A welding torch hangs from a robot's wrist on a 31.75 mm wide bar, and this piece, 400 a year, joins the bar to a 75 mm adapter disc with a 28 mm cable hole. Taking the disc's face and axis as datum, with 0° toward the bar, four M4 screws sit at 45° on a 47 mm circle in 8 mm insulating bushes with collars 12.8 mm wide and 3 mm thick under 0.8 mm washers, and 4 mm dowels at 0° and 180° stand out 8 mm; the bar's back lies 31 mm from the axis and begins 2 mm below the face, with two M5 screws 6 mm and two 4 mm dowels 12 mm either side of its middle, all 9.5 mm down; the screws stand out 8.8 mm from the bar's back and the dowels 5 mm. The torch gives way at 30 N at its tip, 454 mm beyond those screws.

I turn a disc of 6061 aluminium, 75 mm across like its neighbour, with a 28 mm bore for the cables. One side is milled flat 31 mm from the axis. The flat is 42 mm wide, so the whole bar bears on it.

The thickness is 17 mm. The M4 heads, washers and collars need 7.8 mm, so the counterbores are 13 mm wide and 8.5 mm deep, and nothing stands out below. The 8.2 mm screw holes leave room for the bushes.

At 30 N the tip puts 30 × 0.454 = 13.6 N m on the bar. Sideways, the dowels 24 mm apart take 570 N each. Forward, the two M5 screws share about 13.6 / 0.0075 = 1.8 kN, which nearly 9 mm of thread in aluminium holds.

CAD program (OpenSCAD, mm):

```openscad
// Holder. The adapter disc's face is at z = -148 and the holder lies under it; the bar is toward +x.

$fn = 96;

eps = 0.01;

LEAD = 0.5;  // lead-in chamfer
SLIP = 0.02;  // the hole that slides over a dowel is this much over it

HOLLOW = 28;
TOOL_PCD = 47;
HOLDER_DOWELS = [0, 180];
DISC_Z = [-132, -148, -165];
DISC_D = 75;
BAR_X = 31;
HOLDER_Z = (DISC_Z[1] + DISC_Z[2]) / 2 - 1;
BAR_TOP_SCREWS = [6, -6];  // y
BAR_TOP_DOWELS = [12, -12];  // y

BUSH_D = 8;
BUSH_COLLAR = [12.8, 3];
BUSH_SEAT = DISC_Z[2] + 8.5;

DOWEL_D = 4 + SLIP;
HEIGHT = DISC_Z[1] - DISC_Z[2];

// A ring with a lead-in chamfer on every corner.
module ring(d, bore, h, lead) {
    wall = (d - bore) / 2;
    rotate_extrude($fn = 192)
        translate([bore / 2, 0])
            hull() {
                translate([lead, 0]) square([wall - 2 * lead, h]);
                translate([0, lead]) square([wall, h - 2 * lead]);
            }
}

// A drilled hole from z = 0 upward, with the cone of the drill's point.
module drilled(d, depth) {
    rotate_extrude()
        polygon([[0, -eps], [d / 2, -eps], [d / 2, depth], [0, depth + 0.3 * d]]);
}

module tapped(d, thread, drill, depth) {
    translate([0, 0, -eps]) cylinder(d = d, h = thread + eps);
    drilled(drill, depth);
}

module reamed(d, depth, drill) {
    translate([0, 0, -eps]) cylinder(d = d, h = depth + eps);
    drilled(drill, depth + 1.5);
}

// Holes into the bar seat, along -x.
module on_bar_seat(spots) {
    for (y = spots)
        translate([BAR_X, y, HOLDER_Z]) rotate([0, -90, 0]) children();
}

module on_tool_pcd(angles) {
    for (a = angles)
        rotate([0, 0, a]) translate([TOOL_PCD / 2, 0, DISC_Z[2]]) children();
}

difference() {
    translate([0, 0, DISC_Z[2]]) ring(DISC_D, HOLLOW, HEIGHT, LEAD);

    // screws
    on_tool_pcd([45, 135, 225, 315]) {
        translate([0, 0, -1]) cylinder(d = BUSH_D + 0.2, h = HEIGHT + 2);
        translate([0, 0, -1]) cylinder(d = BUSH_COLLAR[0] + 0.2, h = BUSH_SEAT - DISC_Z[2] + 1);
    }

    // dowels
    on_tool_pcd(HOLDER_DOWELS)
        translate([0, 0, -1]) cylinder(d = DOWEL_D, h = HEIGHT + 2);

    // bar seat
    translate([BAR_X, -35, HOLDER_Z - 20]) cube([7, 70, 40]);

    // bar screws
    on_bar_seat(BAR_TOP_SCREWS) tapped(5, 10.2, 4.2, 11.5);

    // bar dowels
    on_bar_seat(BAR_TOP_DOWELS) reamed(DOWEL_D, 5.5, 3.8);
}
```
